Design a robot forearm that carries a bending wrist. Datum: centre of the wrist axis; x forward, y along that axis, z up.

- Rear: a reducer output at x = −205.5, Ø70 hub, sixteen M3 threads on Ø62. Leads pass through its middle in a Ø19.9 sleeve, screwed to the forearm from the front by two M3 on Ø34. A fixed ring ends at x = −208.5.
- Wrist: 86 wide, 51 radius; at ±115° it reaches back to x = −82 within z ±55.
- −y side: a Ø80 reducer seats at y = −50.5, twelve M3 on Ø74; a 60 × 68 × 4 seal lies inboard.
- +y side: a flanged shaft seats at y = 60 in a Ø66 hole, six M3 on Ø77. A Ø10 stop pin at x = −42, z = 0 reaches in to y = 35, into a groove of the wrist.
- Motor: 40 square, 96 long, along y at x = −127.5; its plate seats at y = −49.4, two M4 at z = ±31.
- Covers at y = ±72, x from −197 to 55, z ±55, each on six M3 at x = 0, −71 and −142, z = ±50.5.
- A cable tie on the +y cheek: M4 at x = −85, z = −13.7, seat at y = 53.
- Zero slots for a 3 mm blade, on top: they face those at y = 0 in the fixed ring and at x = 0 in the wrist's −y side.

Peak torque is 73 Nm about x and 70 Nm about y. Coolant spray. 300 a year.

The forearm is a closed root with a fork in front. Hollow walls round a motor and leads suit a cored sand casting in A356, machined at the joints and painted.

The fork's faces are milled 88 mm apart, 1 mm clear of the wrist on each side. The crotch lies at x = −88, 6 mm behind the wrist's furthest reach. Both cheeks are open pockets with 5 mm rims, so drive and leads go in from the sides.

The rear screws can only be reached from the front. A 72 mm opening in the crotch clears their heads, 67.5 mm over the circle, and takes a press-in cap. They clamp a 6 mm web. At about 2 kN each they hold 16 × 2 × 0.15 × 31 mm = 149 Nm by friction, twice the 73 Nm peak.

The rear face stops at x = −207.5, 1 mm from the fixed ring, and the output hub enters it by 2 mm.

The model, in FreeCAD:

```python
"""Forearm."""

import math
import FreeCAD as App
import Part
from FreeCAD import Vector

FOREARM_LENGTH = 357.5
STOCK, DRAFT = 2, math.tan(math.radians(1.1))  # on castings
LEAD_IN = 0.5
PRESS = 0.02
JOINT_GAP = 1
GROOVE_WIDTH = 2
GROOVE_DEPTH = 1.2
ZERO_KEY = 3  # at an axis's zero a blade of this thickness drops into a slot on both sides of the joint
PITCH = {3: 0.5, 4: 0.7, 5: 0.8, 6: 1, 8: 1.25, 10: 1.5, 12: 1}
CLEARANCE = {3: 3.4, 4: 4.5, 5: 5.5, 6: 6.6, 8: 9, 10: 11}


def polar(radius, angle, about=(0, 0)):
    return about[0] + radius * math.cos(math.radians(angle)), about[1] + radius * math.sin(math.radians(angle))


def circle_of(count, d, first=0):
    return [polar(d / 2, first + 360 * k / count) for k in range(count)]


def corners(u, v, about=(0, 0)):
    return [(about[0] + a * u, about[1] + b * v) for a, b in ((1, 1), (-1, 1), (-1, -1), (1, -1))]


class M100:
    frame = 40


class R20:
    hub, bore, screw, inner = 70, 21, 3, 62


class R17:
    d, hub, screw, outer, neck = 80, 60, 3, 74, 16


OUTER_SCREWS = 12
INNER_SCREWS = 16


class BELT5:
    pitch, pulley, wheel, teeth = 3, 40, 40, 125


def centres(belt):
    span, step = (belt.teeth - (belt.pulley + belt.wheel) / 2) * belt.pitch / 2, (belt.wheel - belt.pulley) * belt.pitch / (2 * math.pi)
    return span - step ** 2 / (2 * span)


class SUPPORT5:
    hub, pilot, seat, flange, circle, screw = 43, 66, 60, 84, 77, 3
    pin, pin_length, pin_radius, pin_angle, depth = 10, 24, 42, 180, 9


STUB_SCREWS = 6


class FOREARM_TIE:  # round two pairs of leads, one on top of the other
    wide = 8.6


ELBOW_FRONT = 130
RING = (100, 110, 19)
RING_CORNER = 12
J4_OUTPUT = 152
FOREARM_REAR = FOREARM_LENGTH - ELBOW_FRONT - RING[2] - JOINT_GAP
FOREARM_LAND = 72
CROTCH = 88
ROOT_WEB = 6
FOREARM_SIDE = [(0, 0, RING[1] / 2), (-142, 0, RING[1] / 2)]
FOREARM_SCREWS = [(x, z, math.copysign(90, z)) for x in (0, -71, -142) for z in (-50.5, 50.5)]
ROOT_INSIDE = FOREARM_LENGTH - J4_OUTPUT - ROOT_WEB
END_CAP = (72, 9)  # closes the way to the rear screws, flush with the crotch
J5_OUTPUT = 34.5
J5_MOTOR = (-centres(BELT5), 0)
J5_MOTOR_FACE = 49.4
J5_SEAL = (60, 68, 4)
J5_SLOTS = [(0, -31), (0, 31)]
CROTCH_BEVEL = (9, 17)  # the crotch's middle stays flat for the end cap
FOREARM_TIE_AT = (-85, -28)
FOREARM_FLOOR = 52.5
FOREARM_LUG = 6
X, Y, Z = Vector(1, 0, 0), Vector(0, 1, 0), Vector(0, 0, 1)
SIDES = {
    "+X": (Y, Z, X), "-X": (Y, Z, X * -1),
    "+Y": (X, Z, Y), "-Y": (X, Z, Y * -1),
    "+Z": (X, Y, Z), "-Z": (X, Y, Z * -1),
}
CENTRE, FAR = [(0, 0)], 500


def on(side, out=0, at=(0, 0)):
    """A point on a side."""
    u, v, way = SIDES[side]
    return u * at[0] + v * at[1] + way * out


def shifted(spots, by=(0, 0)):
    return [(s[0] + by[0], s[1] + by[1]) for s in spots]


def contour(chain, grow=0):
    """For each circle of a chain (anticlockwise): where its arc starts, its middle, its end."""
    ways = [math.degrees(math.atan2(b[1] - a[1], b[0] - a[0]) - math.acos((a[2] - b[2]) / math.dist(a[:2], b[:2]))) for a, b in zip(chain, [*chain[1:], chain[0]])]
    arcs = []
    for k, (u, v, radius) in enumerate(chain):
        sweep = (ways[k] - ways[k - 1]) % 360
        arcs.append([polar(radius + grow, ways[k - 1] + sweep * f, (u, v)) for f in (0, 0.5, 1)])
    return arcs


def oblong(width, height, radius, about=(0, 0)):
    return [(*c, radius) for c in corners(width / 2 - radius, height / 2 - radius, about)]


def polygon(points, radius, sharp=()):
    """For each corner: where its rounding starts, its middle, its end."""
    points = [Vector(u, v, 0) for u, v in points]
    arcs = []
    for k, corner in enumerate(points):
        r = 0 if k in sharp else radius
        a = (points[k - 1] - corner).normalize()
        b = (points[(k + 1) % len(points)] - corner).normalize()
        half = a.getAngle(b) / 2
        inward = (a + b).normalize()
        arcs.append([corner + a * (r / math.tan(half)), corner + inward * (r / math.sin(half) - r), corner + b * (r / math.tan(half))])
    return arcs


def prism(arcs, side, low, high):
    arcs = [[on(side, low, p) for p in arc] for arc in arcs]
    edges = []
    for k, (start, middle, end) in enumerate(arcs):
        edges.append(Part.LineSegment(arcs[k - 1][2], start).toShape())
        if start.distanceToPoint(end) > 0.001:
            edges.append(Part.Arc(start, middle, end).toShape())
    return Part.Face(Part.Wire(edges)).extrude(SIDES[side][2] * (high - low))


def rod(side, d, low, high, at=(0, 0)):
    return Part.makeCylinder(d / 2, high - low, on(side, low, at), SIDES[side][2])


def block(x=(-FAR, FAR), y=(-FAR, FAR), z=(-FAR, FAR), radius=0):
    box = Part.makeBox(x[1] - x[0], y[1] - y[0], z[1] - z[0], Vector(x[0], y[0], z[0]))
    return box.makeFillet(radius, box.Edges) if radius else box


def turned(half, side, top, spots):
    """Round pieces from half their section: (radius, z)."""
    pieces = []
    for at in spots:
        points = [on(side, top + z, (at[0] + r, at[1])) for r, z in half]
        face = Part.Face(Part.makePolygon(points + points[:1]))
        pieces.append(face.revolve(on(side, top, at), SIDES[side][2], 360))
    return pieces


# The solids that the machined features take away
def face_cut(side, top, bottom, size, spots):
    (u0, v0), (u1, v1) = spots
    return [prism(contour(oblong(u1 - u0, v1 - v0, size / 2, ((u0 + u1) / 2, (v0 + v1) / 2))), side, bottom, top)]


def slot(side, top, bottom, size, spots):
    return [prism(contour([(*a, size / 2), (*b, size / 2)]), side, bottom, top) for a, b in spots]


def bore(side, top, bottom, size, spots=CENTRE):
    return [rod(side, size, bottom, top, at) for at in spots]


def tap(side, top, bottom, size, spots):
    r, deep = size / 2, top - bottom
    core, drilled = r - PITCH[size] / 2, deep + 2 * PITCH[size]
    half = [(0, 0), (r, 0), (r, -deep), (core, -deep), (core, -drilled), (0, -drilled - 0.6 * core)]
    return turned(half, side, top, spots)


def ream(side, top, bottom, size, spots):
    r, deep = size / 2, top - bottom
    half = [(0, 0), (r, 0), (r, -deep), (r - 0.1, -deep), (r - 0.1, -deep - 1), (0, -deep - 1 - 0.6 * (r - 0.1))]
    return turned(half, side, top, spots)


def seat(side, top, bottom, size, spots=CENTRE):
    r, deep = size / 2, top - bottom
    half = [(0, 0), (r + LEAD_IN, 0), (r, -LEAD_IN), (r, -deep), (0, -deep)]
    return turned(half, side, top, spots)


def notches(screws):
    return [((u, v), polar(10, way, (u, v))) for u, v, way in screws]


def zero_slot(side, top, deep, inner, outer, way, about=(0, 0)):
    return slot(side, top, top - deep, ZERO_KEY, [(polar(outer + ZERO_KEY, way, about), polar(inner + ZERO_KEY / 2, way, about))])


def tie_screw(tie, at=(0, 0), way=0):
    return polar(tie.wide / 2 + 10, way, at)


def tie_cuts(side, seat, spots):
    return [bore(side, seat + STOCK + 1, seat, 12, spots), tap(side, seat, seat - 8, 4, spots)]


def pin_foot(s):
    return s.hub - s.depth + 1


def ring_recess(d):
    return d + 2 * (LEAD_IN + GROOVE_WIDTH)


def sealed_seat(side, top, bottom, d, spots=CENTRE):  # with an O-ring in its mouth
    return [bore(side, top, top - GROOVE_DEPTH, ring_recess(d), spots), seat(side, top - GROOVE_DEPTH, bottom, d, spots)]


def stub_cuts(s, at=(0, 0)):
    return [
        # stub shaft face
        bore("+Y", s.seat + STOCK + 1, s.seat, s.flange + 2, [at]),
        # stub shaft pilot
        *sealed_seat("+Y", s.seat, s.hub - STOCK, s.pilot, [at]),
        # stub shaft screws
        tap("+Y", s.seat, s.hub - STOCK - 1, s.screw, shifted(circle_of(STUB_SCREWS, s.circle, 30), at)),
        # stop pin
        ream("+Y", pin_foot(s) + s.pin_length + 2 * STOCK, s.hub - STOCK, s.pin - PRESS, [polar(s.pin_radius, s.pin_angle, at)]),
    ]


def fork_faces(inside, start, end):
    """The two passes of a 20 mm cutter along the inner faces of a fork."""
    return [((k * (inside - 10), start), (k * (inside - 10), end)) for k in (-1, 1)]


def screw_lugs(screws, side, radius):
    return [prism(contour([(*a, radius), (*b, radius)]), side, 0, FAR) for a, b in notches(screws)]


FORK = SUPPORT5.hub + JOINT_GAP
J5_SEAT = J5_OUTPUT + R17.neck
FOREARM_TIE_SCREW = tie_screw(FOREARM_TIE, FOREARM_TIE_AT, 90)


def crotch(wall=0):
    """All that lies behind the bevelled crotch."""
    (back, high), x, z = CROTCH_BEVEL, -CROTCH - wall, RING[1] / 2
    half = [(x, z - high), (x - 2 * back, z + high), (-FAR, z + high)]
    return prism(polygon(half + [(u, -v) for u, v in half[::-1]], 6), "+Y", -FAR, FAR)


def forearm_skin():
    y, z = RING[0] / 2 - 0.5, RING[1] / 2
    skin = prism(contour(FOREARM_SIDE), "+Y", -FOREARM_LAND - STOCK, FOREARM_LAND + STOCK)
    root = polygon([(y, -z), (y + z * DRAFT, 0), (y, z), (-y, z), (-y - z * DRAFT, 0), (-y, -z)], RING_CORNER, (1, 4))
    skin = skin.fuse(prism(root, "-X", CROTCH + 20, FOREARM_REAR + STOCK)).removeSplitter()
    return skin.cut(block((-CROTCH - 15, FAR), (STOCK - FORK, FORK - STOCK)).cut(crotch()))


def forearm_room():
    room = block((-ROOT_INSIDE - 1, -CROTCH - END_CAP[1]), (-40, 44), (-49, 49), 6)
    room = room.common(crotch(7))
    room = room.cut(rod("-X", 68, ROOT_INSIDE - STOCK, FAR))
    spaces = [rod("-X", END_CAP[0] - 6, CROTCH - 10, CROTCH + 15)]
    for side, floor, hole in (("-Y", J5_SEAT + STOCK, R17.hub - 3), ("+Y", FOREARM_FLOOR, SUPPORT5.pilot - 5)):
        spaces.append(prism(contour(FOREARM_SIDE, -5), side, floor, FOREARM_LAND + 10).cut(screw_lugs(FOREARM_SCREWS, side, FOREARM_LUG)))
        spaces.append(rod(side, hole, FORK - 10, FOREARM_LAND))
    spaces.append(prism(contour(oblong(M100.frame + 10, M100.frame + 5, 4, J5_MOTOR)), "-Y", 30, FOREARM_LAND))
    spaces.append(prism(contour([(-128, 0, 26), (-148, 0, 38)]), "+Y", 30, FOREARM_LAND))
    for space in spaces:
        room = room.fuse(space)
    room = room.cut(rod("+Y", 11, FORK, FOREARM_FLOOR + 0.5 + STOCK, FOREARM_TIE_SCREW))
    room = room.cut(rod("+Y", RING[1] - 4, FORK, SUPPORT5.seat + STOCK).cut(rod("+Y", SUPPORT5.pilot - 5, 0, FAR)))
    return room.removeSplitter()


SLEEVE_SCREWS = circle_of(2, 34, 45)
FOREARM_CUTS = [
    *(cut for side in ("-Y", "+Y") for cut in (
        # cover land
        face_cut(side, FOREARM_LAND + STOCK, FOREARM_LAND, 80, [(-240, -62), (100, 62)]),
        # cover screws
        tap(side, FOREARM_LAND, FOREARM_LAND - 8, 3, shifted(FOREARM_SCREWS)))),
    # reducer seat
    seat("-Y", J5_SEAT + STOCK, J5_SEAT, R17.d),
    # reducer opening
    bore("-Y", J5_SEAT, FORK - STOCK - 1, R17.hub + 2),
    # seal seat
    seat("-Y", J5_SEAT, J5_SEAT - J5_SEAL[2] - LEAD_IN, J5_SEAL[1]),
    # reducer screws
    tap("-Y", J5_SEAT, FORK - STOCK - 1.5, R17.screw, circle_of(OUTER_SCREWS, R17.outer)),
    # motor plate face
    bore("-Y", J5_SEAT + STOCK + 1, J5_MOTOR_FACE, 86, [J5_MOTOR]),
    # motor plate screws
    tap("-Y", J5_MOTOR_FACE, J5_MOTOR_FACE - 11.5, 4, shifted(J5_SLOTS, J5_MOTOR)),
    *stub_cuts(SUPPORT5), *tie_cuts("+Y", FOREARM_FLOOR + 0.5, [FOREARM_TIE_SCREW]),
    # fork
    *(slot(side, RING[1] / 2 + 1, -1, 20, [(a[::-1], b[::-1]) for a, b in fork_faces(FORK, 70, 11 - CROTCH)]) for side in ("+Z", "-Z")),
    # rear face
    face_cut("-X", FOREARM_REAR + STOCK, FOREARM_REAR, 80, [(-95, -62), (95, 62)]),
    # reducer pilot
    seat("-X", FOREARM_REAR, FOREARM_LENGTH - J4_OUTPUT, R20.hub),
    zero_slot("-X", FOREARM_REAR, 4, RING[1] / 2 - 2, RING[1] / 2, 90), zero_slot("+Z", RING[1] / 2, 7, -FORK - 4, -FORK, 90),
    # sleeve hole
    bore("-X", FOREARM_LENGTH - J4_OUTPUT, ROOT_INSIDE - STOCK - 1, R20.bore - 1),
    # reducer screws
    bore("-X", FOREARM_LENGTH - J4_OUTPUT, ROOT_INSIDE - STOCK - 1, CLEARANCE[R20.screw], circle_of(INNER_SCREWS, R20.inner)),
    # sleeve screws
    tap("-X", FOREARM_LENGTH - J4_OUTPUT, ROOT_INSIDE - STOCK - 1.5, 3, SLEEVE_SCREWS),
    # end cap seat
    bore("+X", -CROTCH, -CROTCH - END_CAP[1] - 1, END_CAP[0]),
    # screw face
    bore("+X", STOCK + 1 - ROOT_INSIDE, -ROOT_INSIDE, 50, circle_of(8, 21)),
]

forearm = forearm_skin().cut(forearm_room())
for cut in FOREARM_CUTS:
    forearm = forearm.cut(cut)

result = forearm
Part.show(result)
```
